The front cap closes the upper end of an electric cylinder and guides its rod. Measure everything from the barrel's end face.

The barrel is 88 mm square with a 75 mm bore, and has four M8 threads, 24 mm deep, on a 68 mm square. The chromed rod is 45 mm across. It runs in a bought dry bush, 45 × 50 × 30 mm, and past a bought wiper, 55 mm outside and 7 mm high, whose lip stands 3 mm above its case. A rubber stop, 73 × 48 × 6 mm, is glued to the cap's inner end; the carrier meets that stop 24 mm inside the barrel.

The side load on the rod is about 300 N. A stalled drive pushes the cap outward with 13 kN. With the rod fully in, its head comes down to 47 mm above the barrel's end. Indoor dust. 240 a year.

The rod must run on the barrel's axis, so the bush seat and the barrel spigot are cut in one set-up. Milled 6061-T6 is strong enough and matches the barrel's 88 mm square.

The 30 mm bush would make a tall cap if it all stood outside. So the spigot, 74.96 mm across, reaches 18 mm into the barrel and holds most of the bush; its end also puts the 6 mm rubber stop at the required 24 mm. Side pressure in the bush is 300 / (45 × 30) = 0.2 MPa.

Above the bush a 2 mm web with a 46 mm bore separates it from the wiper's seat, 55 mm across and 7 mm deep. The cap stands 21 mm high, and 24 mm with the lip, well under the rod's head.

Four M8 screws share the 13 kN, 3.3 kN each. Their heads are sunk 8.5 mm, and M8 × 30 screws reach 17.5 mm into the barrel's threads.

The part in FreeCAD (millimetres):

```python
"""Front cap."""

import FreeCAD as App
import Part
from FreeCAD import Vector

LEAD_IN = 0.5  # chamfer of bores and spigots
PILOT_PLAY = 0.04  # off each locating spigot
CLEAR = {4: 4.5, 5: 5.5, 6: 6.6, 8: 9}
COUNTERBORE = {6: (11, 6.5), 8: (14, 8.5)}
BARREL_SIDE = 88
BARREL_R = 7
BARREL_BORE = 75  # honed: it centres the cap's spigot and guides the carrier
TIE_M, TIE_GRID = 8, 68
CAP_H = 21
CAP_EDGE = 0.5
CAP_SPIGOT_H = 18
CAP_BORE = 46
BUSH_D, BUSH_L = 50, 30  # PTFE-lined, so it needs no grease
WIPER_D = 55
WIPER_T = 7


def grid(dx, dy, x=0, y=0):
    return [(x + i * dx / 2, y + j * dy / 2) for i, j in ((1, 1), (-1, 1), (-1, -1), (1, -1))]


TIE_HOLES = grid(TIE_GRID, TIE_GRID)


def rims(part, *which):
    """The circular edges of these (diameter, height) pairs, for chamfers."""
    return [e for e in part.Edges if isinstance(e.Curve, Part.Circle) and any(abs(2 * e.Curve.Radius - d) < 0.005 and abs(e.Curve.Center.z - z) < 0.005 for d, z in which)]


def bore(part, d, z0, z1, places=((0, 0),)):
    """The part with a flat-bottomed bore between two heights."""
    for x, y in places:
        part = part.cut(Part.makeCylinder(d / 2, z1 - z0, Vector(x, y, z0)))
    return part


def boss(part, d, z0, z1):
    """The part with a round step between two heights."""
    return part.fuse(Part.makeCylinder(d / 2, z1 - z0, Vector(0, 0, z0))).removeSplitter()


spigot = BARREL_BORE - PILOT_PLAY
cap = Part.makeBox(BARREL_SIDE, BARREL_SIDE, CAP_H, Vector(-BARREL_SIDE / 2, -BARREL_SIDE / 2, 0))
cap = cap.makeFillet(BARREL_R, [e for e in cap.Edges if abs(e.CenterOfMass.z - CAP_H / 2) < 0.01])
cap = cap.makeChamfer(CAP_EDGE, [e for e in cap.Edges if abs(e.CenterOfMass.z - CAP_H) < 0.01])
cap = boss(cap, spigot, -CAP_SPIGOT_H, 0)
cap = bore(cap, CAP_BORE, -CAP_SPIGOT_H, CAP_H)
cap = bore(cap, BUSH_D, -CAP_SPIGOT_H, BUSH_L - CAP_SPIGOT_H)
cap = bore(cap, WIPER_D, CAP_H - WIPER_T, CAP_H)
cap = bore(cap, CLEAR[TIE_M], 0, CAP_H, TIE_HOLES)
cap = bore(cap, COUNTERBORE[TIE_M][0], CAP_H - COUNTERBORE[TIE_M][1], CAP_H, TIE_HOLES)
cap = cap.removeSplitter()
cap = cap.makeChamfer(LEAD_IN, rims(cap, (spigot, -CAP_SPIGOT_H), (BUSH_D, -CAP_SPIGOT_H), (WIPER_D, CAP_H)))

result = cap
Part.show(result)
```
